In a floor-scrubbing robot, two electric actuators hang from posts on a steel base plate; one lifts the brushes, the other the squeegee. Heights are from the plate's top, lengths from the rod's vertical line.

- The actuator hangs on a cross pin of 9.9 mm through its eye, which is 39.4 mm wide. The pin sits at 166 and must be free to rise 24, so that the tool follows the floor.
- Clips on the pin stand 49.6 apart; the post stays between them.
- The gear case, 38 wide, reaches 18 behind the line and 50 ahead, from 14 to 48 below the pin. The actuator goes in from above or ahead.
- The rod passes a hole in the plate: 30 round, or a slot 26 wide from 15 behind to 75 ahead.
- Two M4 spring anchors, one each side, at 48; only the brushes' post uses them.
- Stall force 900 N, up or down.
- Damp, with detergent splashes. 4,000 a year.

The pin needs support on both sides of the eye and an open front for the gear case, which makes the post a U. I laser cut it from 4 mm S235, bend it and weld it to the plate; that needs no die at 4,000 a year. Bare S235 would rust in the damp, so post and plate are painted once they are welded, with the M4 threads plugged.

The legs are 41 mm apart inside, 0.8 clear of the eye on each side, and 49 outside, just within the clips. They straddle the hole in the plate. The web's inner face is 22 behind the line, 4 clear of the case.

Each leg has an upright slot, 10.4 wide and 33.9 long, which gives the 9.9 pin its 24 of travel. At stall the pin presses with 900 / (2 × 4 × 9.9) = 11 MPa. Above the slot 10 mm of steel remain to take an upward push. The anchors' M4 threads are tapped straight into the legs at 48. The post is 205 high.

The model, in FreeCAD:

```python
"""Actuator post. The actuator's upper pin rises in the slots, so that brushes and squeegee follow the floor.
z = 0 is the floor, 204 below the plate's top; x = 0 is the rod's line, and +x is ahead."""

import FreeCAD as App
import Part
from FreeCAD import Vector

BASE_Z = 196
BASE_T = 8
BASE_TOP = BASE_Z + BASE_T
MAST_T = 4
PIN_D = 10
PIN_SHANK = 9.9
POST_PIN_Z = 370
POST_HALF = 24.5
POST_BACK = -26
FLOAT = 24
POST_ANCHOR_Z = POST_PIN_Z - 118


def block(half, back, front, radius):
    """An upright block of the post's height, with its two back corners rounded."""
    height = POST_PIN_Z + FLOAT + 15 - BASE_TOP
    box = Part.makeBox(front - back, 2 * half, height, Vector(back, -half, BASE_TOP))
    corners = [e for e in box.Edges
               if abs(e.CenterOfMass.x - back) < 0.01 and abs(e.CenterOfMass.y) > half - 0.01]
    return box.makeFillet(radius, corners)


def slot(length, width, z):
    """An upright slot through both legs, centred at height z."""
    r = width / 2
    y = -POST_HALF
    low, high = z - length / 2 + r, z + length / 2 - r
    outline = Part.Wire([
        Part.LineSegment(Vector(r, y, low), Vector(r, y, high)).toShape(),
        Part.Arc(Vector(r, y, high), Vector(0, y, high + r), Vector(-r, y, high)).toShape(),
        Part.LineSegment(Vector(-r, y, high), Vector(-r, y, low)).toShape(),
        Part.Arc(Vector(-r, y, low), Vector(0, y, low - r), Vector(r, y, low)).toShape(),
    ])
    return Part.Face(outline).extrude(Vector(0, 2 * POST_HALF, 0))


# A bent U, open ahead
post = block(POST_HALF, POST_BACK, 16, 2 * MAST_T)
post = post.cut(block(POST_HALF - MAST_T, POST_BACK + MAST_T, 16, MAST_T))

post = post.cut(slot(FLOAT + PIN_SHANK, PIN_D + 0.4, POST_PIN_Z + FLOAT / 2))
post = post.cut(Part.makeCylinder(4 / 2, 2 * POST_HALF, Vector(0, -POST_HALF, POST_ANCHOR_Z), Vector(0, 1, 0)))

result = post.removeSplitter()
Part.show(result)
```
